A conductor is needed between an earth stud in a cabinet's base and the earth bar above the cabinet's floor. The datum is the stud's axis at its collar's face; "in" is away from the collar.

- Stud: M10, 20 long, with a nut and a 23 mm washer that need spanner room.
- A steel flange lies above the stud, its underside 17 up, reaching 29 in. Another lies 48 below.
- The floor is 22 to 24 up. Its slot is 27 × 7, centred 61.5 in.
- Earth bar: 30 high, its middle 48 up and its rear face 59 in; M8 bolt on the stud's centreline, its plain nut behind the conductor, with no washer.
- Fault current: 30 kA peak, cleared within 10 ms. One conductor must carry it all.
- The two ends belong to separate weldments, which may be 1 mm out.
- 240 a year.

A straight run from stud to bar would hit the flange above the stud, so the strap goes down first, then in, and up through the floor. I bend it from 25 × 5 mm copper and tin it for lasting joints.

The first leg ends 13 mm above the stud, 4 mm short of the flange. The cross run has its middle 32 mm below the stud, which leaves room for the nut, its washer and a spanner. The last leg rises through the slot and lies flat on the bar's rear face.

A half wave of 30 kA over 10 ms gives at most 4.5 million A²s. Copper needs about √4,500,000 / 143 = 15 mm² for that. The weakest section, beside the 11 mm stud hole, has 14 × 5 = 70 mm².

Both holes are drilled in a jig after bending, so the bends' scatter doesn't shift them. The bar's hole is 10 mm for M8, to take up the weldments' error. The plain nut's bearing face is only about 11.6 mm across: it has 0.8 mm of copper round that hole, and none on one side when the bolt stands 1 mm off. On that alone this earth joint can't be relied on to stay tight, so I ask the designer of the bar's bolts for an M8 washer under the nut, 16 mm across and 1.6 mm thick. With the bolt 1 mm off, and the washer 0.2 mm off the bolt, it still has 8 - 5 - 1 - 0.2 = 1.8 mm of copper at its narrowest. It takes up 1.6 mm more of the bolt's length.

CAD program (CadQuery, mm):

```python
"""Earth strap."""

import cadquery as cq

BAR_W = 30
EARTH_STUD_Z = 58
EARTH_BOSS_YS = (-1.5, 11)
EARTH_Y = 65
EARTH_Z = 106
EARTH_T = 5
STRAP_W, STRAP_END, STRAP_DROP = 25, 13, 32
CLEAR = {3: 3.4, 3.5: 4, 4: 4.5, 4.2: 4.8, 5: 5.5, 6: 6.6, 8: 9, 10: 11, 12: 13}

STRAP_REACH, STRAP_RISE = EARTH_Y + 1.5 * EARTH_T - EARTH_BOSS_YS[1], EARTH_Z - EARTH_STUD_Z
STRAP_BACK = STRAP_REACH + EARTH_T / 2
STRAP_BOTTOM = -STRAP_DROP - EARTH_T / 2
STRAP_TOP = STRAP_RISE + BAR_W / 2

# A sheet with square folds; the inside radius is EARTH_T
strap = (
    cq.Workplane("YZ")
    .moveTo(0, STRAP_END)
    .lineTo(0, STRAP_BOTTOM + 2 * EARTH_T)
    .tangentArcPoint((2 * EARTH_T, -2 * EARTH_T))
    .lineTo(STRAP_BACK - 2 * EARTH_T, STRAP_BOTTOM)
    .tangentArcPoint((2 * EARTH_T, 2 * EARTH_T))
    .lineTo(STRAP_BACK, STRAP_TOP)
    .lineTo(STRAP_BACK - EARTH_T, STRAP_TOP)
    .lineTo(STRAP_BACK - EARTH_T, STRAP_BOTTOM + 2 * EARTH_T)
    .tangentArcPoint((-EARTH_T, -EARTH_T))
    .lineTo(2 * EARTH_T, STRAP_BOTTOM + EARTH_T)
    .tangentArcPoint((-EARTH_T, EARTH_T))
    .lineTo(EARTH_T, STRAP_END)
    .close()
    .extrude(STRAP_W / 2, both=True)
)

# One hole through each leg; the bar's nut needs a washer 16 across over its wide hole
stud_hole = cq.Workplane("XZ").circle(CLEAR[10] / 2).extrude(-EARTH_T)
bar_hole = (
    cq.Workplane("XZ", origin=(0, STRAP_BACK, STRAP_RISE))
    .circle((CLEAR[8] + 1) / 2)
    .extrude(EARTH_T)
)

result = strap.cut(stud_hole).cut(bar_hole)
```
